Between a robot's trunk and its shoulder ball, a fixed drive housing lies bare and its screw heads show. Cover it. Measure from the drive's output face, z = 0, with z outward along its axis and x pointing back. The housing is 96 mm in diameter, and its front ends at z = −2.5. Through the middle passes a turning neck of 72 mm, which reaches out to z = 15 before the arm's yoke widens. The front of the ball swings with the arm, from 20° inward of hanging, out and up to 20° past overhead. With the arm hanging, its rim stands 37 mm in front of the axis at z = 4.3. The trunk's side slopes: the cover may reach down to z = −8 at x = −60, to −22 at x = 20 and to −19 at x = 60. Above the axis the trunk rounds away, and only a boss round the housing remains, which ends at z = −24.5. It carries no load beyond a knock from a hand, works indoors and is painted with the rest of the shoulder. Two robots a year need four.

Nothing loads this cover, so its form follows the gap it closes. PA12 sintered from powder gives the sloping lower edge without a tool, and takes filler and paint.

It is a ring with a 2.5 mm wall and a bore of 96.2 mm, which slips over the housing with 0.1 mm all round for adhesive. The print scatters by about 0.3 mm on this diameter, so a tight bore is sanded until it slips on. No screw then needs room beside the drive. The outer edge has a 4 mm radius. From there a lip runs inward over the screw heads, and rises to z = 3.5 at the neck. Its 75 mm opening leaves 1.5 mm round the turning neck, enough for paint and for the print's scatter.

With the arm hanging, the ball's front clears the lip by just under 1 mm. Swung inward, it touches the lip at about 9°, and at 20° it would cut nearly 3 mm into it. A flatter lip would not help, since at 20° the arm also strikes the drive's housing. So no form of this cover allows the 20° that the brief names, inward or past overhead. The lead engineer must choose between a smaller swing and a new form for the top of the arm, which would have to clear the housing too. Until that is settled, the swing must be limited before the robot moves, to 5° inward and 5° past overhead, which leaves 0.5 mm.

The lower edge is cut along the trunk's slope. Above the drive the trunk rounds away, and the same cut would leave a wedge of up to about 12 mm where the housing is bare. From 12 mm above the axis, the edge therefore falls by a further 0.4 mm for each millimetre of height, until the skirt ends at z = −23, 1.5 mm short of the boss. The skirt is about 10 mm deep in front and 23 mm at its deepest, and closes the gap to within about 5 mm all round. Left and right covers are mirror images, so the four are two of each. The program builds the left one.

CAD program (CadQuery, mm):

```python
"""Shoulder collar. Covers the first unit between torso and ball; z = 0 is the unit's output face, and x points back.
This is the left one, whose y points up; the right one is its mirror image."""

import cadquery as cq

SKIN = 2.5  # of the printed covers
FRONT = 96
YOKE_NECK_D = 72

bore, neck = FRONT / 2 + 0.1, YOKE_NECK_D / 2 + 1.5
collar = (
    cq.Workplane("XZ")
    .polyline([(bore, -23), (bore + SKIN, -23), (bore + SKIN, 0), (neck, 3.5), (neck, 1), (bore, -1.8)])
    .close()
    .revolve(360, (0, 0), (0, 1))
)
collar = collar.edges(cq.selectors.NearestToPointSelector((0, 0, 0))).fillet(4)
collar = collar.edges(cq.selectors.NearestToPointSelector((0, 0, -1.8))).fillet(1.5)

side, high = [(-60, -8), (20, -22), (60, -19), (60, -24), (-60, -24)], 12
profile = cq.Workplane("XZ", origin=(0, high, 0)).polyline(side).close()
below = cq.Solid.extrudeLinear(profile.val(), [], cq.Vector(0, -60 - high, 0))
above = cq.Solid.extrudeLinear(profile.val(), [], cq.Vector(0, 50, -20))
collar = collar.cut(cq.Workplane(obj=below))  # follows the torso's side
collar = collar.cut(cq.Workplane(obj=above))  # and falls with it where it rounds away above

result = collar
```
